Please close the gearbox that drives a floor robot's roller. All depths run into the box from its rim; distances run from the output axis toward the motor axis, 40.5 mm away.

The rim's outline is drawn taut round 12 mm radius at the output and 14 mm at the motor, and the wall is 1.6 mm thick. Double gears at 13.5 and 27 mm end 4.0 and 0.7 mm deep. Their 2 mm pins end 0.9 mm deep and 0.7 mm beyond the rim. The output gear's face is 7.3 mm deep, and its nylon stub, 6.1 mm thick, ends at 0.7 mm. The stub needs support; the gear's other bearing is centred 12.9 mm deep, its teeth 8.7 mm. The motor's shaft ends 0.1 mm deep; its pinion, 10.3 mm across, ends 0.3 mm deep and has a gate scar close to the shaft.

Bosses for 2.2 mm screws, 4.4 mm across, stand at 20.25 mm, 10.5 mm to each side, level with the rim. A wall stands 2.3 mm outside the rim.

Running load is 0.05 N m at 1,190 rpm, 0.12 N m at peak. Fine dust must stay out. Yearly need: 60,000.

With 2.3 mm of room outside, the lid is a flat plate 1.6 mm thick, and its two screws are countersunk. A lip 0.6 mm high fits inside the wall with 0.1 mm of play. It makes dust turn a corner; the pins' seats, with 0.03 mm of play, guide the lid on and locate it.

The plate carries one support for each shaft. A boss with a 6.2 mm bore reaches 3.3 mm in and takes the output's stub. At 0.05 N m the teeth push with about 6 N, of which the stub carries 2.3 N. That is 0.15 MPa at 0.37 m/s, which greased acetal stands, so the lid is moulded in acetal and needs no bush.

Two slimmer posts hold the pins' ends in 2.06 mm seats and stop 0.2 mm short of the gears. The pin that stands beyond the rim sinks 0.7 mm into the plate. A standard 12 mm pin may be 0.5 mm too long, and in a seat of just the nominal depth it would hold the lid off the rim and let dust in. Both seats therefore go 0.5 mm deeper than that, which leaves 0.4 mm of plate over the sunk pin's seat.

A recess, 7 mm across and 0.4 mm deep, keeps the motor's shaft and the pinion's gate scar off the plate, and two gaps in the lip clear the screw bosses.

The model, in build123d:

```python
"""Roller gear lid.

The output axis is at x = y = 0, and the motor axis lies 42 degrees from +x toward +y.
The box's rim is at z = 12.1, and z runs out of the box.
"""

import math
from build123d import *

THIN = 1.6
DRAFT = 0.6
SMALL_CLEAR = 2.4
SMALL_BOSS = 4.8
SUNK_HEAD = 4.4
SIDES = (1, -1)  # left, right
ROLLER_STAGE = (0.6, 15, 30, 0.15)
PIN_D = 2
PIN_L = 12
PIN_SEAT = PIN_D + 0.06
PIN_SPARE = 0.5  # a standard pin may be so much too long
GEAR_FACE, GEAR_STEP, GEAR_W, BOX_SEAM = 2.8, 3.3, 2, 12.1  # three-stage boxes
BOX_PIN_W = (0.8, -0.8)
ROLLER_BOX_ANGLE = 42


def polar(r, angle, about=(0, 0)):
    return about[0] + r * math.cos(math.radians(angle)), about[1] + r * math.sin(math.radians(angle))


def outline(*corners):
    """A polygon of corners (x, y) or (x, y, radius)."""
    face = Face(Wire.make_polygon([c[:2] for c in corners]))
    for corner in (c for c in corners if c[2:] and c[2]):
        face = face.fillet_2d(corner[2], [face.vertices().sort_by_distance((*corner[:2], 0))[0]])
    return face


def hull(circles, grow=0):
    """The outline drawn taut round circles (x, y, radius), which are listed anticlockwise."""
    pairs = list(zip(circles, circles[1:] + circles[:1]))
    normals = [math.degrees(math.atan2(b[1] - a[1], b[0] - a[0]) - math.acos((a[2] - b[2]) / math.dist(a[:2], b[:2]))) for a, b in pairs]
    edges = []
    for k, (a, b) in enumerate(pairs):
        start, sweep = normals[k - 1], (normals[k] - normals[k - 1]) % 360
        edges.append(Edge.make_three_point_arc(*(polar(a[2] + grow, start + sweep * t, a) for t in (0, 0.5, 1))))
        edges.append(Edge.make_line(polar(a[2] + grow, normals[k], a), polar(b[2] + grow, normals[k], b)))
    return Face(Wire(edges))


def pad(face, z0, z1, draft=DRAFT):
    """The sketch, true to size at z0, extruded to z1 and narrowing on its way."""
    base = Plane((0, 0, z0), z_dir=(0, 0, math.copysign(1, z1 - z0)))
    with BuildPart() as feature:
        extrude(face.moved(Pos(Z=z0)), amount=abs(z1 - z0), dir=base.z_dir)
    solid = feature.solid()
    sides = [f for f in solid.faces() if abs(f.normal_at().Z) < 0.5]
    return solid.draft(sides, base, draft) if draft else solid


def prism(face, z0, z1):
    return pad(face, z0, z1, 0)


def post(d, z0, z1, at=(0, 0), draft=DRAFT):
    base, end = Plane((*at[:2], z0), z_dir=(0, 0, math.copysign(1, z1 - z0))), d / 2 - abs(z1 - z0) * math.tan(math.radians(draft))
    return Solid.make_cone(d / 2, end, abs(z1 - z0), base) if draft else Solid.make_cylinder(d / 2, abs(z1 - z0), base)


def rod(d, z0, z1, at=(0, 0)):
    return post(d, z0, z1, at, 0)


def turned(*profile, at=(0, 0), arc=360, middle=-90):
    """The profile of corners (r, z) or (r, z, radius), revolved about an upright axis."""
    with BuildPart() as feature:
        revolve(outline(*profile).moved(Location(Plane.XZ)), Axis.Z, arc)
    return feature.solid().moved(Location((*at[:2], 0), middle - arc / 2))


def countersink(at, z, depth, way=1):
    """For an ST2.2 countersunk screw whose head lies at z and which points along way."""
    head, shank = SUNK_HEAD / 2, SMALL_CLEAR / 2
    return turned(*((r, z + way * h) for r, h in ((0, -2), (head, -2), (head, 0.1), (shank, 0.1 + head - shank), (shank, depth), (0, depth))), at=at)


def cut(*solids):
    add(list(solids), mode=Mode.SUBTRACT)


def centres(stage):
    return stage[0] * (stage[1] + stage[2]) / 2


ROLLER_AXES = [polar(k * centres(ROLLER_STAGE), ROLLER_BOX_ANGLE) for k in (3, 2, 1, 0)]
ROLLER_LID_SCREWS = [polar(s * 10.5, ROLLER_BOX_ANGLE + 90, polar(1.5 * centres(ROLLER_STAGE), ROLLER_BOX_ANGLE)) for s in SIDES]
ROLLER_OUTLINE = [(0, 0, 12), (*ROLLER_AXES[0], 14)]
BOX_GEAR_W = [GEAR_W + k * GEAR_STEP for k in (2, 1)]  # the face of each cluster's wheel toward its pinion


def box_lid(circles, axes, stub):
    with BuildPart() as lid:
        add([prism(hull(circles), BOX_SEAM, BOX_SEAM + THIN), prism(hull(circles, -THIN - 0.1), BOX_SEAM - 0.6, BOX_SEAM)])
        cut(prism(hull(circles, -THIN - 1.1), BOX_SEAM - 1, BOX_SEAM))
        add([post(4.4, BOX_SEAM + 0.5, w + GEAR_FACE + 0.2, at) for at, w in zip(axes[1:3], BOX_GEAR_W)] + [post(stub + 3.2, BOX_SEAM + 0.5, BOX_GEAR_W[0] + 0.2)])
        cut(*(rod(PIN_SEAT, 5, w + PIN_L + PIN_SPARE, at) for at, w in zip(axes[1:3], BOX_PIN_W)), rod(stub + 0.2, 5, BOX_SEAM))
    return lid.part


with BuildPart() as lid:
    add(box_lid(ROLLER_OUTLINE, ROLLER_AXES, 6))
    cut(*(rod(SMALL_BOSS + 0.2, 5, BOX_SEAM, at) for at in ROLLER_LID_SCREWS), *(countersink(at, BOX_SEAM + THIN, 3, -1) for at in ROLLER_LID_SCREWS), rod(7, 5, BOX_SEAM + 0.4, ROLLER_AXES[0]))  # clears the shaft, and the pinion's gate scar

result = lid.part
```
